Lower shell of a drone's camera pod. Datum: craft's centre, nose to −y, z up.

- The upper shell meets it at z −25: 22 mm wide, y −94.5 to −62.5, with a gap 11 mm wide from the front back to y −83.
- In the gap a camera head turns on 3 mm trunnions at y −90, z −25, out to x ±8.4. Rubber rings, 3 × 1 mm, sit on them at x ±7.2 and must brake the head.
- Level, the head's two lugs (x ±2.7 to ±5.2, y −86.5 to −83.9) must rest at z −27.2. Straight down, its flat side must stop 4.7 mm behind the pivot.
- The camera's flat cable, up to 4.6 mm wide, leaves the back of the level head at z −27.9, between the lugs, and must pass through the gap's rear wall to the video board.
- A video board lies on z −25. It takes 0.8 W and needs air: slots in both sides, 4 mm long at y −68 and 2 mm at y −85.5, cross the seam with the upper shell from z −25.4 to −23.8. Screws of 1.4 mm come from below: 5 mm long at (±6.2, −80.1), tips at z −21.4; 10 mm long at (0, −70.4), tip at z −16.4.
- Stay within 100 mm of the datum.

A wall can push the head back with 39 N, shared with the upper shell. 100,000 a year.

Two jobs set the shape: holding the head at any angle, and carrying the screws. ABS suits both, injection moulded with 1.2 mm walls and the floor at z −30, which keeps the corners inside the 100 mm sphere.

Each cheek has half a bearing of 3.2 mm for the trunnion and half a groove of 4.6 mm for the ring. That leaves 0.8 mm for a 1 mm ring, so it is squeezed by a fifth and brakes the head. The material behind the bearings is left solid to take a push from the front.

One pair of stops serves both ends of the tilt. Their tops at z −27.2 carry the lugs when the camera is level, and their front faces, 4.7 mm behind the pivot, meet the head when it looks down.

Three 5 mm posts rise to the video board. Wells of 3.1 mm sink the screw heads to z −26.4, which puts the tips at the heights asked for.

CAD program (build123d, mm):

```python
"""Pod bottom."""

import math
from build123d import *

DRAFT = 0.7
SMALL_WALL = 1.2
INSIDE_R = 0.6
CLEAR_14 = 1.6
BALL_R = 100
POD_W, POD_Y, POD_Z, POD_CHAMFER, POD_WALL = 22, (-94.5, -62.5), (-30, -20), 2.2, SMALL_WALL
LENS_Z = sum(POD_Z) / 2
POD_SIDE_VENTS = [(-68, 4), (-85.5, 2)]  # y, length
POD_FACET = 1.5
POD_SCREWS = [(6.2, -80.1), (-6.2, -80.1)]
POD_MOUNT_Y = -70.4
POD_SCREW_Z = -26.4
POST_D = 5
PIVOT_Y, FORK_W, FORK_END = -90, 11, -83
HEAD_H = 9.4
STOP_X = (2.7, 5.2)
STOP_Z = -2.2
FLAT_CABLE_WAY = 5.4
TRUNNION_D = 3
FRICTION_X = 7.2
FRICTION_D = 4.6


def level(z):
    return Plane.XY.offset(z)


def pegs(points, d, z0, z1, mode=Mode.ADD, draft=0.0):
    """Round bosses or holes from z0 to z1; with draft they narrow toward z1."""
    far = d / 2 - abs(z1 - z0) * math.tan(math.radians(draft))
    planes = [Plane((x, y, z0), z_dir=(0, 0, z1 - z0)) for x, y in points]
    add([Solid.make_cone(d / 2, far, abs(z1 - z0), p) if draft else Solid.make_cylinder(d / 2, abs(z1 - z0), p) for p in planes], mode=mode)


def slab(x, y, z, mode=Mode.ADD, draft=0.0, turns=(0,)):
    """A block between two values of x, y and z, once for each turn about the z axis; with draft it narrows toward the second z."""
    long, wide, high = (abs(b - a) for a, b in (x, y, z))
    lean, way = high * math.tan(math.radians(draft)), math.copysign(1, z[1] - z[0])
    foot = Plane((min(x), max(y) if way > 0 else min(y), z[0]), x_dir=(1, 0, 0), z_dir=(0, -way, 0))
    block = Solid.make_wedge(long, high, wide, lean, lean, long - lean, wide - lean, foot)
    add([block.rotate(Axis.Z, turn) for turn in turns], mode=mode)


def about(middle, size):
    return middle - size / 2, middle + size / 2


def pod_form(side, wall):
    """The outside (wall 0) or the room of the pod's top (side 1) or bottom (side -1)."""
    half, high = POD_W / 2 - wall, POD_Z[1] - LENS_Z - wall
    bevel = POD_CHAMFER - 0.6 * wall
    with BuildPart() as form:
        with BuildSketch(level(LENS_Z)) as plan:
            with Locations((0, sum(POD_Y) / 2)):
                Rectangle(2 * half, POD_Y[1] - POD_Y[0] - 2 * wall)
            chamfer(plan.vertices(), 1.3 - 0.6 * wall)
            with Locations((0, FORK_END + wall)):
                Rectangle(FORK_W + 2 * wall, POD_W, align=(Align.CENTER, Align.MAX), mode=Mode.SUBTRACT)
        extrude(amount=high, dir=(0, 0, side), taper=DRAFT)
        for k in (1, -1):
            with BuildSketch(Plane.XZ):
                with Locations((k * half, LENS_Z + side * high)):
                    RegularPolygon(bevel, 4)
            extrude(amount=BALL_R, mode=Mode.SUBTRACT)
            if not wall:
                split(bisect_by=Plane((k * (half - bevel - POD_FACET), POD_Y[0], LENS_Z + side * high), z_dir=(k, -1, 0.8 * side)), keep=Keep.BOTTOM)
    return form.part


def pod_shell(side):
    outside, inside = pod_form(side, 0), pod_form(side, POD_WALL)
    lid = LENS_Z + side * (POD_Z[1] - LENS_Z)
    with BuildPart() as room:  # less the saddles that squeeze the friction rings
        add(inside)
        slab(about(0, POD_W), (POD_Y[0], PIVOT_Y + FRICTION_D / 2 + POD_WALL), (lid, LENS_Z), Mode.SUBTRACT, DRAFT)
        fillet([e for e in room.edges() if abs(e.center().Z - LENS_Z) > 0.1], INSIDE_R)
    with BuildPart() as shell:
        add(outside)
        add(room.part, mode=Mode.SUBTRACT)
        with BuildSketch(Plane.YZ):
            with Locations((PIVOT_Y, LENS_Z)):
                Circle(TRUNNION_D / 2 + 0.1)
        extrude(amount=FRICTION_X + 1.7, both=True, mode=Mode.SUBTRACT)
        for k in (1, -1):
            with BuildSketch(Plane.YZ.offset(k * FRICTION_X)):
                with Locations((PIVOT_Y, LENS_Z)):
                    Circle(FRICTION_D / 2)
            extrude(amount=0.65, both=True, mode=Mode.SUBTRACT)
        slab(about(0, FLAT_CABLE_WAY), about(FORK_END, 2.6 * POD_WALL), (LENS_Z, lid - side * POD_WALL), Mode.SUBTRACT, DRAFT)  # way for the camera's flat cable
        for y, length in POD_SIDE_VENTS:
            for k in (1, -1):
                slab(about(k * POD_W / 2, 2.6 * POD_WALL), about(y, length), (LENS_Z - 0.4, LENS_Z + 1.2), Mode.SUBTRACT)
    return shell.part


def pod_posts():
    return [*POD_SCREWS, (0, POD_MOUNT_Y)]


shell, floor = pod_shell(-1), POD_Z[0] + POD_WALL
with BuildPart() as post:
    pegs([(0, 0)], POST_D + 2 * INSIDE_R + 0.1, floor - 0.1, floor)
    pegs([(0, 0)], POST_D, floor, LENS_Z, draft=DRAFT)
    fillet(post.edges().group_by(Axis.Z)[2].sort_by(SortBy.LENGTH)[0], INSIDE_R)
with BuildPart() as bottom:
    add(shell)
    for k in (1, -1):  # stops of the head
        slab((k * STOP_X[0], k * (FORK_W / 2 + 0.5)), (PIVOT_Y + HEAD_H / 2, FORK_END + 0.5), (POD_Z[0], LENS_Z + STOP_Z))
    add([Pos(x, y) * post.part for x, y in pod_posts()])  # posts for the screws; their wells and holes are cut next
    pegs(pod_posts(), 3.1, POD_Z[0], POD_SCREW_Z, Mode.SUBTRACT, DRAFT)
    pegs(pod_posts(), CLEAR_14, POD_Z[0], LENS_Z, Mode.SUBTRACT)

result = bottom.part
```
